The filter of a robot vacuum's dust box hangs under the box's cover and needs a holder that lets the user lift it out with the cover. Dirty air shoots up from a chimney, 43.3 x 5.3 at its mouth, directly below, and must not hit the filter head-on. With the chimney's mouth as height 0 and its centre as datum (mm, y forward): the felt filter is 77 x 30 x 1 with corners of 3.5, its underside at 5.7, with 5.4 holes at x ±22. Through these the cover's sockets, 2.9 bore and 4.5 deep, reach down to 5.7. Ribs on the cover press the felt by 0.2. The box is 77.5 wide inside, its front wall is at y 15.2, and behind y -12.7 a shelf lies at 4.5. Crumbs of 4 must leave the chimney, and 1.5 l/s passes. Quantity: 200,000 a year.

The frame must hold the felt's edge, block its middle and leave the rest open. It is a flat polypropylene moulding of the filter's own outline, 1.2 mm thick, which just fills the height between shelf and filter. Its rear rim rests on the shelf and parts dirty air from clean.

A strip 9 mm wide runs along the middle over the 5.3 mm chimney and turns the jet to both sides, where the dirt can drop. The gap under it is 4.5 mm, enough for a 4 mm crumb.

On each side of the strip are five windows of 13.3 x 8.3 mm, about 1,090 mm² in all, so the air passes at 1.4 m/s. The bars between them are 1.5 mm wide.

Two pegs of 2.8 mm enter the 2.9 mm sockets, whose ends stop the frame at the right height. They are 4 mm long and chamfered, and grip only by three ribs at each peg's root, 0.3 mm wide, that stand out to 3 mm. A thumb couldn't pull out plain 3 mm pegs to change the filter: polypropylene squeezed by 0.1 mm presses at about 15 MPa on 31 mm² of each peg, which at a friction of 0.3 holds 140 N, and still tens of newtons once it has relaxed. The ribs are 1.3 mm long, of which 1 mm grips beyond the sockets' lead-in of 0.3 mm. They crush at about 30 MPa on 1.8 mm² in all, so the pair lets go at some 16 N.

CAD program (CadQuery, mm):

```python
"""Filter frame, in its place in the robot: z = 0 is the floor, and the centre of the chimney's mouth is at (0, -3, 42)."""

import cadquery as cq

THIN = 1.2
NOZZLE_Y = -3
Z_SHELF = 45.3
FILTER = (77, 30)
FILTER_R = 3.5
FRAME_RIM, FRAME_BAR, FRAME_WINDOWS, BAFFLE_W = 2.2, 1.5, 5, 9  # the filter's frame
FILTER_PEGS = [(-22, NOZZLE_Y), (22, NOZZLE_Y)]
PEG_D = 3  # across the ribs
PEG_H = 4
PEG_CORE_D, PEG_RIB_W, PEG_RIB_L = 2.8, 0.3, 1.3  # the ribs' first 0.3 mm lies in the socket's lead-in
Z_FRAME, Z_FILTER = Z_SHELF + THIN, Z_SHELF + 2 * THIN


def make_filter_frame():
    """It holds the filter under the cover, dirty side down; the strip along its middle turns the chimney's jet aside."""
    wide, deep = (FILTER[0] - 2 * FRAME_RIM + FRAME_BAR) / FRAME_WINDOWS - FRAME_BAR, (FILTER[1] - BAFFLE_W) / 2 - FRAME_RIM
    frame = (
        cq.Workplane("XY", origin=(0, NOZZLE_Y, Z_FRAME))
        .rect(*FILTER)
        .extrude(THIN)
        .edges("|Z")
        .fillet(FILTER_R)
    )
    windows = (
        cq.Workplane("XY", origin=(0, NOZZLE_Y, Z_FRAME))
        .rarray(wide + FRAME_BAR, deep + BAFFLE_W, FRAME_WINDOWS, 2)
        .rect(wide, deep)
        .extrude(THIN)
        .edges("|Z")
        .fillet(1.5)
    )
    frame = frame.cut(windows)

    peg = cq.Workplane("XY").circle(PEG_CORE_D / 2).extrude(PEG_H).faces(">Z").chamfer(0.4)
    # Three ribs at each peg's root crush in the socket, and let go at a thumb's pull
    rib = cq.Workplane("XY").box(PEG_D / 2, PEG_RIB_W, PEG_RIB_L, centered=(False, True, False))
    for angle in (0, 120, 240):
        peg = peg.union(rib.rotate((0, 0, 0), (0, 0, 1), angle))
    for x, y in FILTER_PEGS:
        frame = frame.union(peg.translate((x, y, Z_FILTER)))
    return frame


result = make_filter_frame()
```
